- Pivot of a toggle handle that locks a drone's folding arm. Through it the handle pulls on a spring-loaded link.
- Handle: two cheeks 3.75 mm thick and 9.5 mm apart, with reamed 8 mm bores.
- Link: an M4 screw crosses the pin at mid-length, square to it. A stack of disc springs, 9 mm across with 4.3 mm bores, pushes on one side of the pin; the end of a 7 mm hexagon stud faces the other. The screw slides 0.4 mm each way.
- A spring leaf lies 11.5 mm from the handle's mid-plane.
- Pull up to 1,750 N; the handle turns 97° on the pin by hand.
- Rain and spray.
- 400 a year.

The springs press near the middle while the cheeks hold the ends, so the pin bends just where the screw's hole weakens it. Half of 1,750 N at a lever of 5.2 mm is 4.5 N m. What remains beside the hole has a section modulus of about 11.4 mm³, which gives some 400 MPa. Aluminium would have little in hand. 42CrMo4, bought hardened to 30 HRC and turned as it is, has a tensile strength of about 950 MPa, and needs no heat treatment afterwards.

The ends are 7.95 mm, a free turning fit in the bores. Two flats, 6 mm apart over the middle 9.5 mm, give the springs a square seat and face the stud. The 4.5 mm cross hole lets the screw slide, and the screw keeps the pin from working out, so it needs no head or clip. At 17 mm long it is flush with the cheeks and 3 mm clear of the leaf. Nickel plating protects it.

CAD program (CadQuery, mm):

```python
"""Short pin."""

import cadquery as cq

SIDES = (1, -1)
CLEAR = {3: 3.4, 4: 4.5, 5: 5.5, 6: 6.6}  # ISO 273, medium
LEAD_IN = 0.5

PIN_D = 8
PIN_PLAY = 0.05
SHORT_PIN_L = 17
PIN_FLAT = 3
STUD_SLOT_W = 9.5
PIN_R = (PIN_D - PIN_PLAY) / 2

flats = (
    cq.Workplane("XY")
    .pushPoints([(s * (PIN_FLAT + PIN_D / 2), 0) for s in SIDES])
    .box(PIN_D, PIN_D, STUD_SLOT_W)
)
bore = cq.Workplane("YZ").circle(CLEAR[4] / 2).extrude(PIN_D, both=True)

pin = (
    cq.Workplane("XY")
    .workplane(offset=-SHORT_PIN_L / 2)
    .circle(PIN_R)
    .extrude(SHORT_PIN_L)
    .faces("<Z or >Z")
    .edges()
    .chamfer(LEAD_IN)
    .cut(flats)
    .cut(bore)
)

result = pin
```
